Needed: the gear that drives both jaws of a gripper, 400 a year. It turns about half a turn each way, between two opposed racks, in grease.

Heights are from the lower face of its bearing.

- Racks: module 0.5, 20°, reference lines 3.15 mm either side of the axis, from -7.2 to -0.6 mm
- A fixed rail lies below, at -7.6 mm
- Bearing 695: 5 mm bore, 4 mm wide, inner ring 7.6 mm outside
- Above the bearing, a sleeve with a 4.99 mm bore is pressed on; a 3 mm set screw bears at 7.1 mm
- The gearhead's shaft begins at 9.7 mm

Peak torque is 0.6 N m. In the worst case one rack takes all of it, 200 N. The racks' tooth gaps are cut 0.03 mm wider than half the pitch, and play at each rack should be about 0.06 mm.

The racks fix the tooth form but not the count. Twelve teeth give a pitch radius of 3 mm, so the reference line at 3.15 mm means a profile shift of 0.3. That is just above the 0.298 at which 12 teeth stop being undercut.

Gear and shaft are one piece of 16MnCr5, turned, hobbed, case-hardened and ground. A separate gear on a 5 mm shaft is impossible, as the root circle is only 5.05 mm across. It is still larger than the 5.004 mm journal, so the hob runs out freely over the shaft.

The teeth are 6.9 mm long and 6.3 mm of that meets the racks. With 200 N on one side and a form factor of 0.3, the tooth root sees 200 / (6.3 × 0.5 × 0.3) = 212 MPa, moderate for this steel.

The teeth's upper end, chamfered to 6.7 mm across, seats on the bearing's inner ring without reaching the outer one. A flat 2 mm from the axis takes the set screw, and the shaft stops 0.4 mm short of its neighbour.

The part in build123d (millimetres):

```python
"""Pinion, teeth down. z = 0 is the teeth's lower end, 6.9 mm below the bearing's lower face."""

import math
from build123d import *

FLANGE_Z = 173.5
RING_H = 27.3
COLLAR_H = 8.5
SEAM = 0.2
HOUSING_H = 77.6
EDGE = 0.3  # lead-ins and broken edges
ROLLER_D = 4
RAIL_BOTTOM = -4.5
RUN = 0.3
SHEET_T = 1.5
MODULE, TEETH, SHIFT, PRESSURE_ANGLE, BACKLASH = 0.5, 12, 0.3, 20, 0.03
SHAFT_D = 5
SHAFT_FLAT = 2
JOURNAL_D = 5.004
BEARING_W = 4
BEARING_SEAT = 9.2
COUPLING_L = 11
SHAFT_GAP = 0.4
RING_Z = FLANGE_Z - SEAM - RING_H
COLLAR_Z = RING_Z - SEAM - COLLAR_H
NOSE_Z = COLLAR_Z - SEAM - HOUSING_H
RACE_H = SHEET_T - RAIL_BOTTOM
RACE_Z = NOSE_Z + RACE_H
ROLLER_R = ROLLER_D / 2
INNER_TREAD = ROLLER_R
PITCH_R = MODULE * TEETH / 2
RACK_LINE = PITCH_R + SHIFT * MODULE
TIP_R, ROOT_R = RACK_LINE + MODULE, RACK_LINE - 1.25 * MODULE
COUPLING_Z = RACE_Z + BEARING_SEAT + BEARING_W
PINION_Z = RACE_Z + INNER_TREAD + RUN
PINION_TEETH_L = RACE_Z + BEARING_SEAT - PINION_Z
PINION_FLAT_FROM = PINION_TEETH_L + BEARING_W + 1.3
PINION_L = COUPLING_Z + (COUPLING_L - SHAFT_GAP) / 2 - PINION_Z
UP = (Align.CENTER, Align.CENTER, Align.MIN)
CUT = Mode.SUBTRACT


def turned(*points):
    """A solid of revolution about z, from (radius, z) corners."""
    with BuildPart() as part:
        with BuildSketch(Plane.XZ):
            Polygon(*points, align=None)
        revolve(axis=Axis.Z)
    return part.part


pressure = math.radians(PRESSURE_ANGLE)
base = PITCH_R * math.cos(pressure)
thickness = MODULE * (math.pi / 2 + 2 * SHIFT * math.tan(pressure)) - BACKLASH

def flank(radius, side):
    roll = math.acos(min(base / radius, 1))
    angle = thickness / 2 / PITCH_R + math.tan(pressure) - pressure - math.tan(roll) + roll
    return radius * math.cos(angle), side * radius * math.sin(angle)

with BuildSketch() as tooth:
    with BuildLine():
        for side in (1, -1):
            Spline([flank(base + (TIP_R - base) * (k / 5) ** 2, side) for k in range(6)])
        Polyline(flank(base, 1), flank(ROOT_R - 0.1, 1), flank(ROOT_R - 0.1, -1), flank(base, -1))
        ThreePointArc(flank(TIP_R, -1), (TIP_R, 0), flank(TIP_R, 1))
    make_face()
seat = JOURNAL_D / 2
with BuildPart() as part:
    with BuildSketch():
        Circle(ROOT_R)
        with PolarLocations(0, TEETH):
            add(tooth.sketch)
    extrude(amount=PINION_TEETH_L)
    add(turned((0, 0), (TIP_R - EDGE, 0), (TIP_R + EDGE, 2 * EDGE), (TIP_R + EDGE, PINION_TEETH_L - 2 * EDGE),
               (TIP_R - EDGE, PINION_TEETH_L), (0, PINION_TEETH_L)), mode=Mode.INTERSECT)
    add(turned((0, PINION_TEETH_L), (seat, PINION_TEETH_L), (seat, PINION_L - EDGE), (seat - EDGE, PINION_L), (0, PINION_L)))
    with Locations((SHAFT_FLAT + SHAFT_D / 2, 0, PINION_FLAT_FROM)):
        Box(SHAFT_D, SHAFT_D, PINION_L, align=UP, mode=CUT)

result = part.part
```
